A 16 mm pin crosses the thigh of a display figure and ends 0.1 mm below the outer face of the plate on each side; this piece covers the pin's end, keeps the pin from sliding out and gives mid-thigh a raised joint to look at. An M6 countersunk screw, 20 mm long, runs on the pin's axis through a cap 26 mm across and 4 mm thick, then through this piece into the pin. The plate's nearest edge is 20.6 mm from the axis, nothing turns, the only load is the screw's clamping force, and 24 are needed a year for indoor use.

This is a plain turned disc of 6061-T6, 38 mm across, so it stays 1.6 mm inside the plate's nearest edge and bears on a wide ring around the 16 mm hole.

It is 6 mm high. A recess 26.4 mm across and 2 mm deep centres the cap, which stands 2 mm proud. The 4 mm floor under it has a 6.6 mm hole for the screw. Floor and cap together take 8 mm of the screw, which leaves 12 mm for the thread in the pin. Because the pin stops just short of the plate's face, the screw pulls the boss onto the plate first. Behind the plate there is a 15 mm gap to the strut inside the thigh, so a few hundred newtons bend the plate in by 0.1 mm. The boss then lands on the pin's end, which takes the rest of the clamping force and keeps the plate from bending further.

The outer rim has a 1.5 mm chamfer, since it is seen and touched. A 0.5 mm lead-in helps the cap into its recess.

The part in FreeCAD (millimetres):

```python
"""Pivot boss. z runs outward along the pin's axis from the pin's middle; the plate's outer face, on which the boss bears, is at z = 43."""

import FreeCAD as App
import Part
from FreeCAD import Vector

LEAD_IN = 0.5
POST = 40
KNEE_PLATE_T, THIGH_T = 15, 8
THIGH_IN = POST / 2 + KNEE_PLATE_T
THIGH_OUT = THIGH_IN + THIGH_T
CAP_D = 26
PIVOT_BOSS_D, PIVOT_BOSS_H, PIVOT_BOSS_FLOOR = 38, 6, 4
CLEARANCE = {2.9: 3.4, 3: 3.4, 4: 4.5, 5: 5.5, 6: 6.6, 8: 9, 10: 11}
BOSS_SCREW_D = 6


def turned(points):
    """Revolves (radius, z) about z; a third number chamfers that corner."""
    corners = []
    for before, here, after in zip(points[-1:] + points, points, points[1:] + points[:1]):
        p = Vector(here[0], 0, here[1])
        if len(here) == 2:
            corners.append(p)
        else:
            for q in (before, after):
                corners.append(p + (Vector(q[0], 0, q[1]) - p).normalize() * here[2])
    profile = Part.Face(Part.makePolygon(corners + corners[:1]))
    return profile.revolve(Vector(0, 0, 0), Vector(0, 0, 1), 360)


hole, recess, floor, top = CLEARANCE[BOSS_SCREW_D] / 2, CAP_D / 2 + 0.2, THIGH_OUT + PIVOT_BOSS_FLOOR, THIGH_OUT + PIVOT_BOSS_H
result = turned([(hole, THIGH_OUT), (PIVOT_BOSS_D / 2, THIGH_OUT), (PIVOT_BOSS_D / 2, top, 1.5), (recess, top, LEAD_IN), (recess, floor), (hole, floor)])
Part.show(result)
```
